The outer end of a small track support roller is open after its bearings are fitted, and must be closed for good against mud, stones and a pressure washer. Depths run inward from the roller's end face.

- The roller has a 68 mm bore, 6 mm deep, which ends at a shoulder. Inside the shoulder the bore is 52 mm.
- The standing shaft ends 8 mm deep and must not touch the closure, which turns with the roller at about 350 rpm.
- Nothing may stand out beyond the roller's end, where passing stones would catch it.
- The grease behind it is for life, so it need not come out again.
- 300 a year.

Since it never has to come out, the closure is a plain disc pressed in, without screws or a seal ring. It is turned from C45 bar and parted off.

The disc is 68.1 mm across, 0.1 mm tight in the bore, and 5 mm thick, so stones do not dent it into the shaft. It is pushed down to the shoulder, which sets its depth and leaves 2 mm to the standing shaft. Its edge then lies 1 mm below the roller's end. A raised centre, 50 mm across and 1 mm high, comes flush with that end and no further. The edges are broken by 0.3 mm, so the disc starts into the bore without shaving it.

The model, in CadQuery:

```python
"""Carrier cap. Z runs outward along the roller's axis: the shoulder is at z = 35, the roller's end face at z = 41."""

import cadquery as cq

TOP_U = (-39, 41)
TOP_CAP_U = 35
edge = 0.3

result = (
    cq.Workplane("XY", origin=(0, 0, TOP_CAP_U))
    .circle(68.1 / 2)
    .extrude(TOP_U[1] - 1 - TOP_CAP_U)
    .edges("%CIRCLE")
    .chamfer(edge)
    .faces(">Z")
    .workplane(origin=(0, 0, 0))
    .circle(50 / 2)
    .extrude(1)
    .faces(">Z")
    .edges()
    .chamfer(edge)
)
```
